Behind each driven tyre of an indoor robot, electrical units hang on a steel wall. They need shielding from grit and water thrown up by tyre and floor.

Distances are forward from the wall's face, heights from the floor, sideways from the part's middle:
- Units: up to 78 mm deep, heights 63 to 127, from 44 mm inboard to 46 mm outboard. They are fitted from the side and wired from above.
- Tyre: nearest point 91 mm ahead, at height 100.
- Tray underside at height 220, with a locating slot 20.2 mm long centred 83 mm ahead.
- A plastic cover comes in to 28 mm outboard above height 172.
- A wheel guard, bolted on later, runs forward from the wall 32 to 34 mm outboard, with its top at height 59. Its foot lies on the wall from 8 to 34 mm outboard.

No load beyond spray and vibration. Make 2,000 a year.

Spray comes from the front and from below, so an L of sheet is enough: a floor under the units and a wall between them and the tyre. The sides stay open, because the units slide in that way.

Only 13 mm separate unit and tyre. In 2 mm S235 the wall stands 82 to 84 mm ahead, which leaves 4 mm to the deepest unit and 7 to the tyre. The floor's top is at height 62, 1 mm under the units.

The guard is 92 mm wide, to cover the units' 90. Above height 169 it narrows to 52 mm, so its edge stays 2 mm clear of the cover.

It is laser-cut and bent once, with a tab in the tray's slot. Welding its rear edge to the wall and its top to the tray holds both ends, so the thin sheet can't drum or swing into the tyre. The rear edge is welded from below, and only inboard of the wheel guard's foot: units and foot are each just 1 mm from the sheet, and a bead would foul them. It is coated after welding.

The model, in CadQuery:

```python
"""Splash guard. Shields the contactors, or the safety controller, from the tyre and the floor.

x runs sideways from the part's middle, and z is the height from the floor. y runs forward from the driven axle, so the wall's face lies at y = -191.
"""

import cadquery as cq

THIN = 2
TRAY_Z = 220
TAB_L = 20
TAB_H = 3
WELL_Y = 191
WELL_SHOULDER = 169
SPLASH_AT, SPLASH_W, SPLASH_NECK = (196, -107, 60), 92, 52

_, y, z = SPLASH_AT
bend = 2 * THIN  # outside radius

part = (
    cq.Workplane("YZ", origin=(-SPLASH_W / 2, 0, 0))
    .moveTo(-WELL_Y, z)
    .lineTo(y - bend, z)
    .tangentArcPoint((y, z + bend), relative=False)
    .lineTo(y, TRAY_Z)
    .lineTo(y - THIN, TRAY_Z)
    .lineTo(y - THIN, z + bend)
    .tangentArcPoint((y - bend, z + THIN), relative=False)
    .lineTo(-WELL_Y, z + THIN)
    .close()
    .extrude(SPLASH_W)
)

# clears the cover's waist
notch = (
    cq.Workplane("XZ", origin=(SPLASH_NECK / 2, y, WELL_SHOULDER))
    .rect(SPLASH_W - SPLASH_NECK / 2, TRAY_Z + 20 - WELL_SHOULDER, centered=False)
    .extrude(THIN)
    .edges("|Y")
    .fillet(4)
)
part = part.cut(notch).cut(notch.mirror("YZ"))

tab = (
    cq.Workplane("XZ", origin=(0, y, TRAY_Z + TAB_H / 2))
    .rect(TAB_L, TAB_H)
    .extrude(THIN)
)

result = part.union(tab)
```
